A hi-hat's pull rod comes apart for packing. Please design its upper length.

Heights count from the top of the coupling, a 25 mm long M6 nut whose lower 12 mm are taken by the other rod. Above it, the rod slides through the seat's guide sleeve, bored 7.4 mm; play there should be 0.2 to 0.5 mm. The cymbal clutch, also bored 7.4 mm, slides on from above and is held by the tip of an M6 wing screw. At the highest setting the screw bites at 481 mm and the clutch's body ends at 488 mm. Players want some 40 mm beyond that for deeper cymbals.

The rod carries 300 N in tension and is screwed in and out by hand. It is in full view and handled with damp fingers. No packed piece may be longer than 750 mm. We make 20,000 stands a year, with one of these in each.

This is a straight bar with one thread, so it is turned from 7 mm bright bar in free-cutting steel 11SMnPb30. In a 7.4 mm bore that gives 0.4 mm of play, a little less after chroming.

The length is 547 mm: 12 mm in the coupling, which leaves 1 mm between the two rods, and 535 mm above it. That is 47 mm more than the clutch needs at its highest setting, and well inside the packing limit.

The M6 end has a 2 mm relief, so the full bar's shoulder can meet the coupling. The relief is 4.6 mm across and the weakest section: 300 N / 16.6 mm² = 18 MPa. A 1 mm chamfer at the top leads the clutch on.

Chrome covers the bar, but the thread is masked to keep its fit.

The part in OpenSCAD (millimetres):

```openscad
// Upper rod. z = 0 is its threaded tip, 12 mm below the coupling's top; ROD_TOP and COUPLING_Z are heights above the floor.

$fn = 96;

PITCH = 1;  // of the M6 thread
ROD_D = 7;
ROD_TOP = 1178;
ROD_THREAD = 6;
ROD_THREAD_L = 12;
COUPLING_Z = 618;
COUPLING_L = 25;

// Profile of a thread from its tip at z = 0 to the shoulder, with chamfer and relief.
function threaded_end(d, length, relief = 2) =
    let (root = d / 2 - 0.7 * PITCH)
    [[root, 0], [d / 2, d / 2 - root], [d / 2, length - relief], [root, length - relief], [root, length]];

UPPER_ROD_Z = COUPLING_Z + COUPLING_L - ROD_THREAD_L;
UPPER_ROD_L = ROD_TOP - UPPER_ROD_Z;
ROD_END = [each threaded_end(ROD_THREAD, ROD_THREAD_L), [ROD_D / 2, ROD_THREAD_L]];
profile = [
    [0, 0],
    each ROD_END,
    [ROD_D / 2, UPPER_ROD_L - 1],
    [ROD_D / 2 - 1, UPPER_ROD_L],
    [0, UPPER_ROD_L]
];

rotate_extrude()
    polygon(profile);
```
